A screw piston nods a robot's head. Its sleeve must not spin with the screw, yet the head also tilts sideways by 15 degrees. This small block links the two.

Origin: on the M4 bolt in the head's fork, in line with the piston.

- Fork: inner faces 12.2 mm either side of the origin along the bolt. The block turns on the bolt and slides up to 5 mm each way along it as the head tilts.
- Sleeve: two ears, one on either side of the bolt, 15.6 mm apart, their gap open to 14 mm below the bolt. A 4 x 24 spring pin, 6 mm below the bolt and square to it, joins them to the block, which rocks there.
- Loads at stall: 205 N along the piston and 3.2 N m about it.
- Greased, indoors.
- 60 a year.

Bolt and pin cross at right angles, and each should run right through for the longest bearing. They therefore can't share a level. The 6 mm between them leaves 1.85 mm of material between the two bores.

The block is 15 mm long between the ears, with 0.3 mm at each side. Along the bolt it is 14 mm, which leaves 5.2 mm to slide each way. Over that length 205 N presses on the 4 mm bolt with under 4 MPa, which greased nylon bears well. The 3.2 N m presses harder: 6 x 3200 / (4 x 14²) gives 25 MPa at the ends of the bore, once it has bedded in. Printed PA12 yields at about 45 MPa, so the block holds at stall. The bolt's bore is 4.3 mm so that it turns and slides; the pin's is 4 mm, so the spring pin grips here and turns in the ears.

Below the pin 3 mm of wall remain, and another 3 mm of gap lets the block rock. Its edges along the pin are rounded by 3 mm. PA12 powder printing gives the shape directly.

CAD program (OpenSCAD, mm):

```openscad
// Nod cross. Turns and slides on the nod bolt, along y, and rocks on a pin that runs right through it: the head may tilt, but the sleeve can't spin.

$fn = 96;

PLAY = 0.3;  // beside and round printed pieces that move
NOD_PIN = 4;
CROSS_HALF = [7.5, 7, 5];
CROSS_PIN = 4;
CROSS_DROP = 6;

long = CROSS_HALF[0];
wide = CROSS_HALF[1];
wall = CROSS_HALF[2];
eps = 0.01;

// A bore up along z with a lead-in chamfer at its mouth.
module bore(d, length, lead = 0.5) {
    rotate_extrude()
        polygon([
            [0, -eps],
            [d / 2 + lead, -eps],
            [d / 2 + lead, 0],
            [d / 2, lead],
            [d / 2, length + eps],
            [0, length + eps]
        ]);
}

// A rectangle in y, z with rounded corners, extruded along x over the span.
module pad(span, u, v, radius) {
    translate([span[0], 0, 0])
        rotate([90, 0, 90])
            linear_extrude(span[1] - span[0])
                offset(r = radius)
                    translate([u[0] + radius, v[0] + radius])
                        square([u[1] - u[0] - 2 * radius, v[1] - v[0] - 2 * radius]);
}

difference() {
    pad([-long, long], [-wide, wide], [-CROSS_DROP - wall, wall], 3);

    // nod bolt, along y
    translate([0, -wide, 0])
        rotate([-90, 0, 0])
            bore(NOD_PIN + PLAY, 2 * wide, 0.3);

    // rocking pin, along x
    translate([long, 0, -CROSS_DROP])
        rotate([0, -90, 0])
            bore(CROSS_PIN, 2 * long, 0.3);
}
```
